Four of these carry the lower pivots of a lifting frame behind a field robot, in pairs with 74 mm between them for the frame's arm. Each is welded to an upright 5 mm steel wall and holds a 16 mm pin 110 mm behind that wall; the wall ends 70 mm above the pin and 267 mm below it. Lifting loads one lug with 1.4 kN, upward and toward the wall at about 45 degrees, and jolts may double it. If the robot slews with its tools in the ground, 600 N pushes sideways along the pin. The yearly need is 80.

Upward load is easy for any upright plate: doubled, it presses on the pin hole with only 2.8 kN / (16 × 8) = 22 MPa. The sideways push decides the thickness. In 8 mm S235 it gives about 43 MPa at the wall and some 60 MPa beside the 50 mm window in the plate. At 5 mm that would be over 150, too much for a part that is shaken all day.

The plate is a triangle with a round nose of 28 mm radius, leaving 20 mm of metal round the hole. It widens to 140 mm at the wall, 60 above the pin and 80 below, for a long weld that still ends below the wall's top. The foot stands flat on the wall, with its corners rounded to 2 mm, and is welded along both faces of the plate.

The outline is laser-cut, and the hole is drilled to 16.2 mm for a round, square seat.

The model, in FreeCAD:

```python
"""Hull lug."""

import math
import FreeCAD as App
import Part
from FreeCAD import Vector

HULL_X1 = 660
WALL_T = 5
PIN_HOLE = 16.2
LOW_PIVOT = (775, 500)
LUG_T = 8


def polar(length, degrees, start=(0, 0)):
    return start[0] + length * math.cos(math.radians(degrees)), start[1] + length * math.sin(math.radians(degrees))


def less(point, origin):
    return point[0] - origin[0], point[1] - origin[1]


def sides(ring):
    return list(zip(ring, [*ring[1:], ring[0]]))


def tangents(circles):
    """The straight runs (start, end, heading) of a band laid anticlockwise round circles (u, v, r)."""
    runs = []
    for a, b in sides(circles):
        du, dv = less(b, a)
        heading = math.degrees(math.atan2(dv, du) - math.asin((b[2] - a[2]) / math.hypot(du, dv)))
        runs.append((polar(a[2], heading - 90, a), polar(b[2], heading - 90, b), heading))
    return runs


def outline(circles, y):
    """The face inside that band, in the XZ plane at height y."""
    runs = tangents(circles)
    band = []
    for (run, following), circle in zip(sides(runs), [*circles[1:], circles[0]]):
        start, end, heading = run
        turn = (following[2] - heading) % 360
        middle = polar(circle[2], heading + turn / 2 - 90, circle)
        p1, p2, p3, p4 = [Vector(u, y, v) for u, v in (start, end, middle, following[0])]
        band.append(Part.LineSegment(p1, p2).toShape())
        band.append(Part.Arc(p2, p3, p4).toShape())
    return Part.Face(Part.Wire(band))


def plate(circles, t, holes=()):
    """A cut plate with round holes (u, v, d) that lies half on each side of the XZ plane."""
    part = outline(circles, -t / 2).extrude(Vector(0, t, 0))
    for u, v, d in holes:
        part = part.cut(Part.makeCylinder(d / 2, t, Vector(u, -t / 2, v), Vector(0, 1, 0)))
    return part


WALL_X = HULL_X1 + WALL_T

x = WALL_X - LOW_PIVOT[0] + 2

result = plate([(x, -80, 2), (0, 0, 28), (x, 60, 2)], LUG_T, [(0, 0, PIN_HOLE), (x + 44, -7, 50)])
Part.show(result)
```
